This duct takes air and dirt from the floor opening of a robot vacuum up to its dust bin. Take the floor as z 0 and the machine's centre as x, y 0.

Below, it fills an opening in the base, x ±33.7, y −27.7 to −13.6, flush with the belly at z 10. Above, it ends at z 24 under a foam gasket whose air way is x ±32, y −21.5 to −9.8, with 3.1 mm of foam all round. The bin squeezes that foam from 3 to 2 mm when pressed down on its rests; the foam then lifts it 0.2 mm against its latches. From z 22 up, the duct stands in an opening in the floor of the bin's well, x ±35.7, y −25.2 to −6.1. Close behind the duct a rubber scraper hangs in a slot of the base that runs into the opening; its front face is at y −13.7 and its foot reaches z 13. The base over it is solid up to z 13.8; from there the room opens backward at 39° from upright. Two bosses for 2.2 mm screws end at z 17, at (±39, −22).

Crumbs of 8 mm must pass, at a suction of 0.01 bar. We build 50,000 a year.

The outlet lies further back than the inlet, and the scraper, with the floor over it, stands behind the opening up to z 13.8. So the duct rises straight to that height and then leans back.

The rear wall leans a little more than the front one, so the way widens toward the bin. Its tightest place is the knee, about 9.8 mm clear, which passes an 8 mm crumb. Because the leaning front wall faces down and the rear one up, two tool halves can form it without a slide.

It is moulded in ABS with walls of about 1.4 mm at the mouth, where room is short. The top spreads into a land 3.1 mm wide that carries the whole gasket. A 2 mm flange at z 17 rests on the two bosses and takes the gasket's push; its screw holes are 2.4 mm.

CAD program (build123d, mm):

```python
"""Inlet throat."""

import math
from build123d import *

WALL = 2
DRAFT, RIB_DRAFT = 1, 0.75
SMALL_CLEAR = 2.4
SIDES = (1, -1)  # left, right
RADIUS, BELLY = 145, 10
INLET_X, INLET_FRONT, INLET_REAR = 33.5, -27.5, -13.8
DUCT_X, DUCT_FRONT, DUCT_REAR, DUCT_KNEE = 32, -21.5, -9.8, 13.8
THROAT_WALL, THROAT_LAND, THROAT_FLANGE = 1.4, 3.1, 17
THROAT_SCREWS = [(side * 39, -22) for side in SIDES]
BIN_LOW = 26
GASKET_GAP = 2  # the foam is squeezed by 33% on the bin's rests, and by 27% once it has lifted the bin against its latches
THROAT_TOP = BIN_LOW - GASKET_GAP


def outline(*points):
    """A polygon; a third number rounds that corner."""
    with BuildSketch() as sketch:
        with BuildLine():
            Polyline([point[:2] for point in points], close=True)
        make_face()
        for x, y, radius in (point for point in points if len(point) > 2 and point[2]):
            fillet(sketch.vertices().sort_by_distance((x, y, 0))[0], radius)
    return sketch.sketch


def symmetric(*points):
    """A polygon from the corners of its left half."""
    return outline(*points, *[(-x, *rest) for x, *rest in reversed(points)])


def panel(x0, x1, y0, y1, radius=0):
    with BuildSketch() as sketch:
        with Locations(((x0 + x1) / 2, (y0 + y1) / 2)):
            RectangleRounded(abs(x1 - x0), abs(y1 - y0), radius) if radius else Rectangle(abs(x1 - x0), abs(y1 - y0))
    return sketch.sketch


def centred(width, length, radius=0, at=(0, 0)):
    return panel(at[0] - width / 2, at[0] + width / 2, at[1] - length / 2, at[1] + length / 2, radius)


CUT, KEEP = Mode.SUBTRACT, Mode.INTERSECT


def prism(sketch, start, end, draft=0, mode=Mode.ADD, on=Plane.XY):
    """Extrudes a sketch from start, where it has its size, to end. A draft narrows it on the way, a negative one widens it."""
    plane, way = on.offset(start), on.z_dir * math.copysign(1, end - start)
    solids = extrude(plane * sketch, abs(end - start), dir=way, mode=Mode.PRIVATE).solids()
    if draft:
        walls = lambda solid: [face for face in solid.faces() if abs(face.normal_at().dot(way)) < 0.5]
        solids = [solid.draft(walls(solid), Plane(plane.origin, z_dir=way), draft) for solid in solids]
    add(solids, mode=mode)


def lathe(*profile, at=((0, 0),), mode=Mode.ADD):
    """Revolves a profile of (radius, z, rounding) about an upright axis at each point."""
    solid = revolve(Plane.XZ * outline(*profile), Axis.Z, mode=Mode.PRIVATE)
    add([Pos(*point) * solid for point in at], mode=mode)


def holes(points, diameter, mouth, end, lead=0.0):
    """Straight holes, with a lead-in chamfer at the mouth."""
    entry = [(diameter / 2 + lead, mouth), (diameter / 2, mouth + math.copysign(lead, end - mouth))] if lead else [(diameter / 2, mouth)]
    lathe((0, mouth), *entry, (diameter / 2, end), (0, end), at=points, mode=CUT)


def inlet_outline(more=0.0):
    return symmetric((INLET_X + more, INLET_FRONT - more, 4 + more), (INLET_X + more, INLET_REAR + more, 0.6))


def throat_back(gap=0.0):
    """Side view of the throat from its knee up, where it leans back over the scraper."""
    front, rear, land = INLET_FRONT + 0.8, DUCT_REAR + THROAT_LAND + gap, THROAT_TOP - THROAT_WALL
    return outline((front, DUCT_KNEE), (INLET_REAR + gap, DUCT_KNEE), (rear, land), (rear, THROAT_TOP), (DUCT_FRONT - THROAT_LAND, THROAT_TOP),
                   (DUCT_FRONT - THROAT_LAND, THROAT_TOP - WALL), (front, THROAT_FLANGE + WALL))


def throat_mouth():
    """The lower part of the air way, with its leaning front wall."""
    top = symmetric((DUCT_X - 0.2, DUCT_FRONT, 1.2), (DUCT_X - 0.2, INLET_REAR - THROAT_WALL - 0.6, 0.5))
    with BuildPart() as part:
        loft([Pos(0, 0, BELLY) * inlet_outline(-THROAT_WALL), Pos(0, 0, DUCT_KNEE) * inlet_outline(-THROAT_WALL - 0.06),
              Pos(0, 0, THROAT_TOP) * top], ruled=True)
    return part.part


def throat_flare():
    """The upper part of the air way: its rear wall leans further than the front one, so that it widens toward the bin."""
    knee = INLET_REAR - THROAT_WALL - 0.1
    with BuildPart() as part:
        prism(outline((knee, DUCT_KNEE), (DUCT_REAR, THROAT_TOP), (knee - 3, THROAT_TOP)), -INLET_X, INLET_X, on=Plane.YZ)
        prism(centred(2 * DUCT_X, RADIUS), THROAT_TOP, BELLY, RIB_DRAFT, KEEP)
    return part.part


def throat_collar():
    """The throat above its flange as a full solid, before front and rear are made to lean."""
    with BuildPart() as part:
        prism(panel(-DUCT_X - THROAT_LAND, DUCT_X + THROAT_LAND, INLET_FRONT, DUCT_REAR + THROAT_LAND - 0.05, 4), THROAT_TOP, THROAT_FLANGE, -DRAFT)
    return part.part


ears = THROAT_SCREWS[0][0] + 4.5
with BuildPart() as part:
    prism(panel(-INLET_X, INLET_X, INLET_FRONT, 0, 4), BELLY, THROAT_FLANGE, -RIB_DRAFT)
    add(throat_collar())
    prism(throat_back(), -ears, ears, mode=KEEP, on=Plane.YZ)
    prism(inlet_outline(), BELLY, THROAT_FLANGE, -RIB_DRAFT)
    prism(panel(-ears, ears, INLET_FRONT - 0.3, INLET_REAR + WALL, 3), THROAT_FLANGE, THROAT_FLANGE + WALL)
    add([throat_mouth(), throat_flare()], mode=CUT)
    holes(THROAT_SCREWS, SMALL_CLEAR, THROAT_FLANGE, THROAT_FLANGE + WALL)

result = part.part
```
